A long toothed belt in a robot's forearm would wander off its 60-tooth pulley without a guide at the outer edge, and that guide can only go on once the belt is in place. The pulley is 56.5 mm across its teeth, the belt's back stands 1.2 mm above them, and the end face has a 22 mm hub in its middle and three M3 threads on a 42 mm circle. It turns at about 1,060 rpm, the nearest fixed part is a boss 40 mm from the axis, and 300 guides are needed a year.

A thin disc is enough, as it only nudges the belt's edge. The belt's back runs at 58.9 mm diameter, so I make the disc 61 mm: it stands 1 mm above the belt and stays over 9 mm clear of the boss.

Mild steel sheet of 1 mm is stiff enough, because the pulley backs it almost to the rim. It is laser-cut; 300 a year would not repay a punching tool. The middle hole is 22.4 mm and slips over the hub, which centres the disc. Three 3.4 mm holes take the screws. Zinc plating keeps rust off the edge that the belt rubs on.

The model, in CadQuery:

```python
"""J6 pulley flange."""

import cadquery as cq

CLEAR = {3: 3.4, 4: 4.5, 5: 5.5, 6: 6.6, 8: 9, 10: 11, 12: 13.5}  # ISO 273 medium

J6_HUB = 22
WRIST_WASHER = (21, 1)
J6_FLANGE = 61

thickness = WRIST_WASHER[1]

result = (
    cq.Workplane("XY")
    .circle(J6_FLANGE / 2)
    .circle((J6_HUB + 0.4) / 2)
    .polarArray(42 / 2, 60, 360, 3)
    .circle(CLEAR[3] / 2)
    .extrude(thickness)
)
```
